Over each burner of a gas grill lies a cover that spreads the heat and keeps dripping fat off the flames. Datum: burner axis, at the cover's middle.

- Burner: tube 22 in diameter, with flame ports from 142 ahead to 90 behind.
- Supports: four cast ribs, 2.5 thick, 32 to each side of the axis. Their tops lie 37 above it, from 148 to 160 ahead and behind. Further out, each rib stands 15 higher.
- Next burner: 147 to the side. Fat must be able to fall between the covers.
- Grate: 139 above.
- 450 °C, fat and flame. The cook lifts the cover out to clean it, without tools, and it must not slide off when the grill is rolled.
- 10,000 a year.

A ridge sheds fat to both sides, so the cover is a sheet folded once, sloping 35 degrees each way. It is 80 wide and 336 long, which covers all the ports and leaves 67 mm between neighbours for the fat to fall.

Stainless 304, 0.8 mm thick, stands the heat and the fat. At 10,000 a year a blanking die pays, followed by one fold.

The raised ends of the ribs do the locating. Each corner has a notch, 13 × 10, that drops inside them. The sheet then laps 10 mm onto each rib and has 2 mm of play lengthwise, for growth and easy fitting. It can only come off upward, past 15 mm of rib. The corners are rounded to 3 mm for the cook's fingers.

Eight 8 mm holes along each slope let some of the hot gas through.

CAD program (OpenSCAD, mm):

```openscad
// Heat tent. Lies on four ribs.
//
// The origin is at the cover's middle, on the ridge before it is rounded: 61 above the burner axis.

$fn = 96;

THIN = 0.8;  // stainless sheet
TENT_W = 80;
TENT_SLOPE = 35;
TENT_YS = [-160, 176];  // its ends, from the firebox's middle; only the length between them is used here
TENT_CORNER = 3;
TENT_NOTCH_W = 13;
TENT_NOTCH_L = 10;
SIDES = [-1, 1];
eps = 0.01;

x = TENT_W / 2;
length = TENT_YS[1] - TENT_YS[0];
eaves = -x * tan(TENT_SLOPE);
dx = THIN * sin(TENT_SLOPE);
dz = THIN * cos(TENT_SLOPE);
bend = [0, -2 * THIN / cos(TENT_SLOPE)];  // centre of the fold's radii

function arc(centre, r, from, to, n = $fn / 4) =
    [for (i = [0:n]) let (a = from + (to - from) * i / n) centre + r * [cos(a), sin(a)]];

// Folded sheet; the inside radius is the sheet thickness
module sheet() {
    rotate([90, 0, 0])
        linear_extrude(length, center = true)
            polygon(concat(
                [[x, eaves]],
                arc(bend, 2 * THIN, 90 - TENT_SLOPE, 90 + TENT_SLOPE),
                [[-x, eaves], [-x + dx, eaves - dz]],
                arc(bend, THIN, 90 + TENT_SLOPE, 90 - TENT_SLOPE),
                [[x - dx, eaves - dz]]
            ));
}

// Corner notch with its three rounded corners; the sheet's corner is at the origin
module notch() {
    r = TENT_CORNER;
    polygon(concat(
        [[eps, eps], [-TENT_NOTCH_W - r, eps]],
        arc([-TENT_NOTCH_W - r, -r], r, 90, 0),
        arc([-TENT_NOTCH_W + r, -TENT_NOTCH_L + r], r, 180, 270),
        arc([-r, -TENT_NOTCH_L - r], r, 90, 0),
        [[eps, -TENT_NOTCH_L - r]]
    ));
}

difference() {
    sheet();

    for (s = SIDES)
        rotate([0, s * TENT_SLOPE, 0]) {
            // Corner notches
            for (end = SIDES)
                translate([s * x / cos(TENT_SLOPE), end * length / 2, 0])
                    linear_extrude(4 * THIN, center = true)
                        scale([s, end])
                            notch();

            // Rows of holes along both eaves
            for (y = [-140:40:140])
                translate([s * 32, y, 0])
                    cylinder(r = 4, h = 4 * THIN, center = true);
        }
}
```
